Needed: an upright for the inner frame of a 1.5 m tall indoor robot. Four uprights share the load. Heights are from its lower end.

- It stands on a 4 mm steel bar and carries a 4 mm steel plate whose underside is at 690 mm.
- A 3 mm steel shelf meets its inner and rear faces at 176 to 179 mm. All three joints are permanent; those at its two ends hold it against turning.
- A printer bracket of 2 mm sheet lies on its front face, held by one M5 screw at 478 mm. The printer weighs 0.65 kg and is shared by two uprights. The screw must stay tight.
- Load from a person's push: 19 N sideways at the top and about 350 N along the length.
- Indoor air; the finished frame is coated.
- 200 a year.

All three neighbours are steel and stay joined for good, so a welded S235 tube is the plain answer: sawn to 690 mm and drilled in one place.

The section is 20 × 20 × 1.5 mm. The shelf is carried by the four uprights alone and sways with them, and its 3 mm sheet bends too easily to keep them from turning, so the full 690 mm counts. With both ends held, 19 N bends it by 19 × 690 / 2 = 6.6 N m. On a section modulus of about 600 mm³ that is 11 MPa, and 350 N along the tube adds about 3. The top sways by about 0.4 mm. The plates at the ends are thin and give a little. Even if the top could turn freely, the bending would only double, to 22 MPa, which S235 bears easily; the sway would then be 1.7 mm.

The printer's screw would squeeze a thin tube and work loose. So the hole is 5.5 mm in the rear wall but 8.2 mm in the front one. An 8 mm sleeve can enter from the front and stand on the rear wall, and the screw then clamps steel on steel. The hole lies 133 mm above mid-height, where the push bends the tube by 19 × 133 = 2.5 N m, less than half of what the ends bear.

CAD program (build123d, mm):

```python
"""Front post."""

from build123d import *

CLEAR = {2.5: 2.9, 3: 3.4, 4: 4.5, 5: 5.5, 6: 6.6, 8: 8.5}  # clearance holes
PLATE_T = 4
CHASSIS_Z = 64
CHASSIS_T = 6
CHASSIS_TOP = CHASSIS_Z + CHASSIS_T
TUBE = 20
TUBE_WALL = 1.5
CRUSH_HOLE = 8.2
WAIST_Z = 764
PRINTER_BOLT_Z = 552
FAR = 400  # reaches right through the tube, from side to side


def rounds(d, span, places=((0, 0),), axis="z", mode=Mode.ADD):
    """Cylinders along an axis; places are given in the two other coordinates."""
    middle = sum(span) / 2
    with Locations([{"x": (middle, a, b), "y": (a, middle, b), "z": (a, b, middle)}[axis] for a, b in places]):
        Cylinder(d / 2, abs(span[1] - span[0]), rotation={"x": (0, 90, 0), "y": (90, 0, 0), "z": (0, 0, 0)}[axis], mode=mode)


def holes(d, places=((0, 0),), span=(-FAR, FAR), axis="z"):
    rounds(d, span, places, axis, Mode.SUBTRACT)


POST_Z = CHASSIS_TOP + PLATE_T
TUBE_R = 2.5
low = POST_Z
high = WAIST_Z
bolts = [PRINTER_BOLT_Z]

with BuildPart() as post:
    with BuildSketch():
        RectangleRounded(TUBE, TUBE, TUBE_R)
        RectangleRounded(TUBE - 2 * TUBE_WALL, TUBE - 2 * TUBE_WALL, TUBE_R - TUBE_WALL, mode=Mode.SUBTRACT)
    extrude(amount=high - low)
    holes(CLEAR[5], [(0, z - low) for z in bolts], axis="y")
    holes(CRUSH_HOLE, [(0, z - low) for z in bolts], (0, TUBE), "y")

result = post.part
```
